- Joins the two track beams of a tracked carrier and passes their load to the posts under its deck.
- Positions are from the machine's middle and above the floor.
- On top, at height 100: track beams 50 wide, centred at 325 each side; posts from 204 to 229, 50 deep along the machine; rails from 154 to 204.
- Below: a rub block for the track at 325 each side. One of the two members also has rails below it from 152 to 202, and 12 mm plates against its side from 202 to 214.
- All neighbours are of weldable steel.
- Stones can lift the track's guide horns to height 65.
- Load: 4.5 kN upward at one beam.
- Outdoors, in mud. 300 a year.

The neighbours need flat faces above, below and at the side, and only 35 mm lies between the beams and the lifted horns. A rectangular tube laid flat gives all three faces: 50 x 30 x 3, in S235, which welds easily.

The length is 700, so each end is flush with the outer face of its beam. The 50 mm width matches the depth of the posts.

The beam's load acts 108.5 from the middle of the post: 4.5 kN x 108.5 = 488 N m. The section modulus is about 3.9 cm³, so the stress is about 125 MPa, roughly half of yield, which leaves a margin for the welds.

There are no holes or notches. Two square saw cuts make the piece, and the welding jig sets its place.

The model, in CadQuery:

```python
"""Cross member. x runs across the machine and z up; the origin is the tube's middle, 85 above the floor."""

import cadquery as cq

TRACK_X = 325
BEAM = (50, 50, 2.5)
CROSS = (50, 30, 3)
CROSS_L = 2 * TRACK_X + BEAM[0]


def tube_radius(section):
    return 1.5 * section[2]


section = CROSS
length = CROSS_L

w, h, wall = section
outer = cq.Workplane("XY").box(length, w, h).edges("|X").fillet(tube_radius(section))
bore = (
    cq.Workplane("XY")
    .box(length, w - 2 * wall, h - 2 * wall)
    .edges("|X")
    .fillet(tube_radius(section) - wall)
)

result = outer.cut(bore)
```
